The transmitter in our swallowed capsule sends at 434 MHz and needs an antenna of about 39 nH that fits inside the head. We need 50 a year.

Datum: the underside of the radio board, which is 0.4 mm thick. The antenna is soldered into two holes of 0.45 mm, placed at (−2.55, 0.9) and (2.55, −0.9) mm from the board's centre. Low parts lie on the board between the holes; keep everything up to 1.1 mm above the datum free for them. A nickel-plated magnet covers the whole room from 3.6 mm up, and the antenna must not touch it. The bore round it is 8.2 mm across.

It has to stand by itself while the board is pushed into the head. Resin may run round it afterwards.

A straight quarter-wave wire at 434 MHz would be about 170 mm long, so this has to be a coil. It lies across the bore, between the two holes, where there is 5.1 mm of length.

I wind 8.5 turns of 0.3 mm enamelled copper wire at a mean diameter of 1.8 mm and a pitch of 0.6 mm. The inductance is μ0N²A/(l + 0.45d) = 39 nH. The half turn brings the two ends out on opposite sides, where the holes are. The pitch leaves 0.3 mm between turns.

The axis stands 2.2 mm above the datum. The lowest wire is then at 1.15 mm, just over the board's parts, and the highest at 3.25 mm, 0.35 mm below the magnet.

Two straight legs of the same wire carry the coil and go through the board. The wire is wound round a 1.5 mm mandrel, so 50 a year need no other tool.

The part in CadQuery (millimetres):

```python
"""Antenna. A coil of 39 nH across the capsule, which stands on two legs over the radio board's parts"""

import cadquery as cq

COIL_WIRE = 0.3
COIL_R = 0.9
COIL_PITCH = 0.6
COIL_TURNS = 8.5
COIL_HEIGHT = 2.2
COIL_LENGTH = COIL_PITCH * COIL_TURNS
COIL_PLACES = [(-COIL_LENGTH / 2, COIL_R), (COIL_LENGTH / 2, -COIL_R)]

turns = cq.Wire.makeHelix(COIL_PITCH, COIL_LENGTH, COIL_R)
path = turns.moved(cq.Plane.named("YZ", origin=(-COIL_LENGTH / 2, 0, COIL_HEIGHT)).location)

legs = cq.Workplane("XY").pushPoints(COIL_PLACES).circle(COIL_WIRE / 2).extrude(COIL_HEIGHT)

coil = (
    cq.Workplane("XY", origin=(0, 0, COIL_HEIGHT))
    .moveTo(*COIL_PLACES[0])
    .circle(COIL_WIRE / 2)
    .sweep(cq.Workplane(obj=path), isFrenet=True)
    .union(legs)
)

result = coil
```
